One of two arms from which a drone's camera cradle hangs and tilts. The same part, turned half round, serves the other side. Datum: tilt axis, along x, at the aircraft's middle; z up.
- Block above: side face at x 16.3. It has a 2.7 mm hole for an M2.5 screw at z 31.6 and a 2.3 mm hole, 2 mm deep, at z 36.4.
- Cradle's ear: turns outside the arm on a bush held by an M2.5 screw on the axis. The bush bears on the end of the arm's threaded insert, flush with the outer face at x 28.4; a 6.4 mm friction washer round it bears on the face itself. The ear's middle is at x 30.5.
- The cradle tilts from 9° up to 92° down; its top wall lies 3.3 mm below the axis when level.
- Load: 11 N at the ear in a hard landing.
- Needed: 40,000 a year.

The ear lies 14 mm outside the block's face, so the arm is cranked and bends under load. Glass-filled nylon, PA6-GF30, gives the stiffness. It is moulded with the parting along the middle of the crank.

- The strip is about 4 mm thick measured across, but only 2.7 mm square to the upper crank. There 11 N x 12.2 mm on a section 8.8 mm wide gives about 13 MPa, low for this material.
- It is 8.8 mm wide at the screw and narrows to 6.4 mm at the axis, so that the cradle's top wall can swing up to it.
- The screw alone would let the arm turn. A 2.1 mm peg, 1.8 mm long, enters the block's second hole and stops that.
- On the axis a 3.5 mm hole takes a threaded insert, with 1.45 mm of plastic round it.

The model, in build123d:

```python
"""Hanger. The right hanger, about the tilt axis; turned round, it is the left one."""

import math
from build123d import *

DRAFT = 1.0
TILT_AXIS = (0, -31, -89)
HANGER_SCREW_Z, HANGER_PEG_Z, PEG = -57.4, -52.6, 2.2
HANGER = [(16.3, 20.4, -50), (16.3, 20.4, -62.5), (19, 22.8, -65), (19.2, 23, -71), (24.4, 28.4, -77), (24.4, 28.4, -93)]
HANGER_EYE, HANGER_HUB = 3.2, 4.4
PIVOT_CLEAR = 2.7
PIVOT_INSERT = 3.5


def post(x, y, foot, head, d, draft=DRAFT):
    """A drafted pin, d across at the height head, that widens toward the height foot."""
    plane = Plane((x, y, head), z_dir=(0, 0, foot - head))
    return Solid.make_cone(d / 2, d / 2 + abs(foot - head) * math.tan(math.radians(draft)), abs(foot - head), plane) if draft else Solid.make_cylinder(d / 2, abs(foot - head), plane)


z0 = TILT_AXIS[2]
with BuildPart() as hanger:
    with BuildSketch(Plane.XZ):
        Polygon(*[(b, z - z0) for a, b, z in HANGER[::-1]], *[(a, z - z0) for a, b, z in HANGER], align=None)
    extrude(amount=10, both=True)
    with BuildSketch(Plane.YZ):
        top = HANGER[0][2] - z0 - HANGER_HUB - 0.2
        Polygon((-HANGER_EYE, 0), (HANGER_EYE, 0), (HANGER_EYE, 13), (HANGER_HUB, 24), (HANGER_HUB, top), (-HANGER_HUB, top), (-HANGER_HUB, 24), (-HANGER_EYE, 13), align=None)
        Circle(HANGER_EYE)
        with Locations((0, top)):
            Circle(HANGER_HUB)
    extrude(amount=40, mode=Mode.INTERSECT)
    add(Plane.YZ * post(0, HANGER_PEG_Z - z0, HANGER[0][0], HANGER[0][0] - 1.8, PEG - 0.1))
    add([Plane.YZ * post(0, z, 10, 40, d, 0) for z, d in ((0, PIVOT_INSERT), (HANGER_SCREW_Z - z0, PIVOT_CLEAR))], mode=Mode.SUBTRACT)

result = hanger.part
```
